This is the rear half of a museum bench top that carries a seated 32 kg figure. Datum: middle of the length, front edge, top face.
- Two steel legs, 8 mm thick, stand against the back face, 182 mm behind the front edge. Each has 9 mm holes at 375 mm to either side of the middle, 24 and 92 mm below the top.
- A 10 mm seat plate lies on top, with 9 mm holes 50 mm to either side, 88 mm back.
- A 48.3 mm tube, welded to that plate, passes down through the bench on the middle line, 46 mm back.
- A 4 mm service plate hangs 90 mm below the underside, with 9 mm holes 80 mm to either side, 46 mm back.
- Bearers support the underside, 110 mm below the top, at the legs.
- A 100 kg technician may sit on it.
- At most 1,050 mm long. Indoors. Three a year.

A solid baulk suits a bench top that must look substantial and take screws from three sides. I choose oak, sawn to 930 x 182 x 110 mm and bored, with 4 mm rounded long edges.

Strength hardly matters. Technician and figure together, at the middle of the 750 mm span, give 1.3 kN × 750 / 4 = 244 N m. Even where the tube's hole leaves 122 mm of width, that is 1 MPa.

The hole is 60 mm, which leaves almost 6 mm round the tube for its weld bead, and 16 mm of wood to the front edge.

All fixings are 8 mm coach screws in 5.5 mm pilot holes. Those for legs and seat are bored 60 mm deep, so a 60 mm screw grips 52 mm of wood behind a leg and 50 mm under the seat plate. The service plate's pilots go 50 mm up from below and take the last 46 mm of a 140 mm screw.

The part in build123d (millimetres):

```python
"""Rear timber. The middle of its length is x = 0 and its top z = 0; y runs to the back, from the front edge at y = -22."""

import math
from build123d import *

def pair(*points):
    """The points, then their mirror images in reverse: a symmetric outline or hole pattern from its half."""
    return [*points, *((-p[0], *p[1:]) for p in reversed(points) if p[0])]


TIMBER_LENGTH, TIMBER_WIDTH, TIMBER_DEPTH, TIMBER_GAP = 930, 182, 110, 6
BENCH_FRONT = -210
BENCH_BACK = BENCH_FRONT + 2 * TIMBER_WIDTH + TIMBER_GAP
TRESTLE_X = 375
LEG_SCREWS = (-24, -92)
TRESTLE_SCREWS = pair(*((TRESTLE_X, z) for z in LEG_SCREWS))
COACH_SCREW = (8, 60, 5.5)  # size, length, pilot
POST_AT = (0, 24)
PANEL_DROP = 90
PANEL_SCREWS = pair((80, POST_AT[1]))
PANEL_SCREW = 140
SEAT_SCREWS = pair((40, -70), (50, 66))
X, Y, Z = Vector(1, 0, 0), Vector(0, 1, 0), Vector(0, 0, 1)
WAY = {"X": X, "Y": Y, "Z": Z}


def across(axis, at):
    """The sketch plane square to an axis. Its coordinates are y, z (X), x, z (Y) or x, y (Z)."""
    return {"X": Plane.YZ.offset(at), "Y": Plane.XZ.offset(-at), "Z": Plane.XY.offset(at)}[axis]


def box(u0, u1, v0, v1, radius=0):
    return [(u0, v0, radius), (u1, v0, radius), (u1, v1, radius), (u0, v1, radius)]


def outline(points):
    """A face through corners (u, v) or (u, v, radius)."""
    ends = []
    for before, here, after in zip([points[-1], *points], points, [*points[1:], points[0]]):
        p, radius = Vector(*here[:2]), here[2] if len(here) > 2 else 0
        a, b = (Vector(*before[:2]) - p).normalized(), (Vector(*after[:2]) - p).normalized()
        half = math.acos(max(-1, min(1, a.dot(b)))) / 2
        back = radius / math.tan(half)
        ends.append([p + a * back, p + (a + b).normalized() * (radius / math.sin(half) - radius), p + b * back] if radius else [p])
    edges = []
    for corner, following in zip(ends, [*ends[1:], ends[0]]):
        if len(corner) == 3:
            edges.append(Edge.make_three_point_arc(*corner))
        if (following[0] - corner[-1]).length > 1e-6:
            edges.append(Edge.make_line(corner[-1], following[0]))
    return Face(Wire(edges))


def disc(u, v, diameter):
    return Face(Wire.make_circle(diameter / 2, Plane((u, v, 0))))


def bar(axis, start, end, shape):
    """The solid that a face or a list of corners sweeps along an axis."""
    return Solid.extrude(across(axis, start) * (shape if isinstance(shape, Face) else outline(shape)), WAY[axis] * (end - start))


def pad(axis, start, end, *shapes):
    """Extrudes sketches along an axis and adds them to the part in hand."""
    add([bar(axis, start, end, shape) for shape in shapes])


def pocket(axis, start, end, *shapes):
    add([bar(axis, start, end, shape) for shape in shapes], mode=Mode.SUBTRACT)


def holes(axis, start, end, diameter, spots):
    pocket(axis, start, end, *(disc(*spot[:2], diameter) for spot in spots))


def timber(front, leg_face):
    with BuildPart() as part:
        pad("X", -TIMBER_LENGTH / 2, TIMBER_LENGTH / 2, box(front, front + TIMBER_WIDTH, -TIMBER_DEPTH, 0, 4))
        _, length, pilot = COACH_SCREW
        holes("Y", leg_face, leg_face - math.copysign(length, leg_face), pilot, TRESTLE_SCREWS)
        holes("Z", 0, -length, pilot, [s for s in SEAT_SCREWS if front < s[1] < front + TIMBER_WIDTH])
    return part.part


with BuildPart() as part:
    add(timber(BENCH_BACK - TIMBER_WIDTH, BENCH_BACK))
    holes("Z", 0, -TIMBER_DEPTH, 60, [POST_AT])  # clears the post and its weld bead
    holes("Z", -TIMBER_DEPTH, PANEL_SCREW - PANEL_DROP - TIMBER_DEPTH, COACH_SCREW[2], PANEL_SCREWS)

result = part.part
```
